- Shields a magnifier's lens from dust and sunlight when the lamp is idle, and swings clear for work.
- Datum: the hinge axis. The lens's axis is 40.5 mm in front of it, and the housing's flat top 3.7 mm below it.
- The opening to cover is 85.3 mm across, round the lens's axis.
- Two hinge ears stand on the housing, their inner faces 50 mm apart, with 2.2 mm holes. Pins of 2 x 8 mm go in from outside; half of each has a 2.12 mm knurl, to be pressed into the cover.
- An O-ring, 4 mm inside and 1.5 thick, goes between cover and ear on each side. Squeezed to 1.15 mm, it gives the friction.
- The cover must stay at any angle while the head is tilted, so keep its weight low.
- It is opened with one finger, many times a day. 50,000 a year.

Low weight and a good fit over the opening decide the shape. It is a thin ABS disc, 87 mm across, which overlaps the opening by a little under 1 mm. The plate is 1.6 mm thick, and a 2.2 mm rim stiffens it, for 4.9 mm in all. It weighs about 12 g, so it turns the hinge with 0.12 N x 39 mm = 5 N mm. I estimate the O-rings' friction at 16 N mm; this is to be tested.

Two knuckles, 6.6 mm across, clear the housing's top by 0.4 mm. Their end faces are 47.7 mm apart, which leaves each O-ring its 1.15 mm, and a short 4 mm spigot centres it. The 2 mm holes grip the pins' knurls and are formed by side cores.

A disc cut straight along the hinge axis leaves a crescent of the opening bare there, about 2 mm wide and 27 mm long, where dust falls straight in. So between the knuckles, the cover's edge runs on 3.3 mm past the axis, its back rounded about the axis like theirs. It reaches 1 mm beyond the opening, still clears the housing's top by 0.4 mm as it turns, and leaves a slit of at most 1.2 mm over the opening's edge. It is hollow below, so that its back wall is no thicker than the 2.2 mm rim. With the cover open, it hides the last 5.5 mm of the opening at the hinge.

A tab at the front takes the finger. A notch in the rim would reach 7 mm in from the edge, well past the overlap, and let dust in to the lens through a gap 9 mm wide and 3.3 mm high. With the tab, the rim runs on unbroken. The tab is 10 mm wide, 4 mm out from the edge and 1.4 mm thick. Its underside is level with the plate's, which leaves 3.3 mm under it for the fingertip.

The model, in CadQuery:

```python
"""Dust cover. Built shut, about its hinge axis y."""

import math

import cadquery as cq

DRAFT = 1
LID_D = 87
LID_T = 4.9
LID_PLATE = 1.6
LID_RIM = 2.2
TAB_W, TAB_L = 10, 4
EDGE_T = 1.4  # of the tab and the back edge, which lie just below the rounded top
HINGE_X = 40.5
HINGE_H = 3.7
HINGE_W = 50
KNUCKLE_D, KNUCKLE_L, KNUCKLE_HOLE = 6.6, 10, 6
HINGE_PIN_D = 2
O_RING_BORE = 4
O_RING_GAP = 1.15
O_RING_SEAT = 0.9

front, hollow = -HINGE_X - LID_D / 2, LID_T - LID_PLATE
half_chord = math.sqrt((LID_D / 2) ** 2 - HINGE_X**2)


def plan(z):
    return (
        cq.Workplane("XY", origin=(0, 0, z))
        .moveTo(0, half_chord)
        .threePointArc((front, 0), (0, -half_chord))
        .close()
    )


lid = plan(0).extrude(LID_T - HINGE_H).faces(">Z").edges().fillet(1)
lid = lid.union(plan(0).extrude(-HINGE_H, taper=DRAFT))

# finger tab, its underside level with the plate's
ceiling = hollow - HINGE_H
tab = cq.Workplane("XY", origin=(front - TAB_L, 0, ceiling)).box(
    TAB_L + 1, TAB_W, EDGE_T, centered=(False, True, False)
)
lid = lid.union(tab.edges("|Z").edges("<X").fillet(2))

pocket = plan(-HINGE_H).offset2D(-LID_RIM).extrude(hollow, taper=DRAFT)
lid = lid.cut(pocket)

# each knuckle carries an O-ring on a spigot, and takes a pin through the ear
ear = cq.Workplane("XZ", origin=(0, HINGE_W / 2 - O_RING_GAP, 0))
barrel = ear.circle(KNUCKLE_D / 2).extrude(HINGE_W - 2 * O_RING_GAP)
spigot = ear.circle(O_RING_BORE / 2).extrude(-O_RING_SEAT)
pin = ear.circle(HINGE_PIN_D / 2).extrude(KNUCKLE_HOLE, both=True)

# between the knuckles the barrel is the cover's back edge, cut flat above and hollow below
between = HINGE_W - 2 * (O_RING_GAP + KNUCKLE_L)
above = (
    cq.Workplane("XY", origin=(0, 0, ceiling + EDGE_T))
    .rect(KNUCKLE_D, between)
    .extrude(KNUCKLE_D)
)
below = (
    cq.Workplane("XY", origin=(-LID_RIM, 0, -HINGE_H))
    .rect(KNUCKLE_D, between)
    .extrude(hollow, taper=DRAFT)
)

lid = lid.union(barrel.cut(above)).cut(below)
lid = lid.union(spigot).union(spigot.mirror("XZ"))
lid = lid.cut(pin).cut(pin.mirror("XZ"))

result = lid
```
